Each leg of a drone's landing gear hangs from a level strut. Please design the fitting between them, 800 a year.

Take the crossing of the two axes as datum. The strut is a 16 mm tube that runs straight through, with a level 3 mm hole across it at the datum. The leg is a 20 mm tube that comes up from below and ends 11 under the datum. It has a 4.1 mm hole, 26 under the datum and parallel to the strut, for an M4 bolt 30 long with a lock nut.

The leg pushes up with 280 N in a hard landing, and pulls down with about 110 N at full thrust. A brace farther down takes most of the bending. The leg must come off for repair; the strut need not. The fitting must not turn on the strut. It works outdoors.

Two round tubes that cross at right angles fit in one round body, so I turn it from 26 mm bar and bore it across on the mill. 6061, anodised, suits the weather.

From below, a 20.1 bore takes the leg for 27 mm and ends in a flat floor at -11. The landing push goes from the tube's end into that floor and not through the bolt. Almost 3 mm of metal remain between the floor and the strut's bore.

The 16.1 cross bore leaves room for epoxy on the strut. A 3 mm pin through body and strut, square to both, sets the angle and stops it turning.

The leg's bolt carries only the pull, 110 N in double shear, and comes out for repair. Spot faces, 9 across and 24 apart, give head and nut a flat seat on the round body, and leave 6 mm of the 30 mm bolt for the nut. The body ends 12 above the strut's axis with a 2 mm chamfer.

CAD program (build123d, mm):

```python
"""Leg socket. The strut passes along x through the origin, the leg comes from -z."""

from build123d import *

DOWN = (Align.CENTER, Align.CENTER, Align.MAX)
SIDES = (1, -1)
LEAD_IN = 0.5
FIT_HOLE = 4.1  # for a 4 mm rivet or a bolt in shear
SLIP = 0.1  # play of a tube in its socket
CROSS_PIN_D = 3  # ISO 8752 spring pins, in jig-drilled holes, place and clock the frame's fittings
ARM_Z = 565  # arm axes over the floor
EAR_DROP = 22
BAR_SEAT = 16.1
STRUT_Z = ARM_Z - EAR_DROP
LEG_D = 20
LEG_TOP = 532
SOCKET_D, SOCKET_FROM, SOCKET_TO, SOCKET_BOLT_Z = 26, 505, 555, 517
SOCKET_FLATS = 24
SOCKET_SPOT_D = 9


def half_section(outside, inside=()):
    """The sketch that revolves into a turned piece; both contours rise in z."""
    back = list(reversed(inside)) or [(0, outside[-1][1]), (0, outside[0][1])]
    with BuildSketch(Plane.XZ) as section:
        with BuildLine():
            Polyline([(d / 2, z) for d, z in (*outside, *back)], close=True)
        make_face()
    return section.sketch


def facing(at, out):
    """A place whose z points along out: a hole goes in against it, a screw's head lies on it."""
    return Plane(Vector(at), z_dir=Vector(out)).location


def sink(d, depth):
    Cylinder(d / 2, depth, align=DOWN, mode=Mode.SUBTRACT)


LEG_SOCKET_OUTSIDE = [(SOCKET_D - 1, SOCKET_FROM - STRUT_Z), (SOCKET_D, SOCKET_FROM + LEAD_IN - STRUT_Z),
    (SOCKET_D, SOCKET_TO - 2 - STRUT_Z), (SOCKET_D - 4, SOCKET_TO - STRUT_Z)]
LEG_SOCKET_INSIDE = [(LEG_D + SLIP + 1, SOCKET_FROM - STRUT_Z), (LEG_D + SLIP, SOCKET_FROM + LEAD_IN - STRUT_Z),
    (LEG_D + SLIP, LEG_TOP - STRUT_Z), (0, LEG_TOP - STRUT_Z), (0, SOCKET_TO - STRUT_Z)]

with BuildPart() as socket:
    revolve(half_section(LEG_SOCKET_OUTSIDE, LEG_SOCKET_INSIDE), Axis.Z)
    with Locations(facing((SOCKET_D / 2, 0, 0), (1, 0, 0))):
        sink(BAR_SEAT, SOCKET_D)
    with Locations(facing((0, SOCKET_D / 2, 0), (0, 1, 0))):
        sink(CROSS_PIN_D, SOCKET_D)
    with Locations(*[facing((side * SOCKET_D / 2, 0, SOCKET_BOLT_Z - STRUT_Z), (side, 0, 0)) for side in SIDES]):
        sink(FIT_HOLE, SOCKET_D / 2)
        sink(SOCKET_SPOT_D, (SOCKET_D - SOCKET_FLATS) / 2)

result = socket.part
```
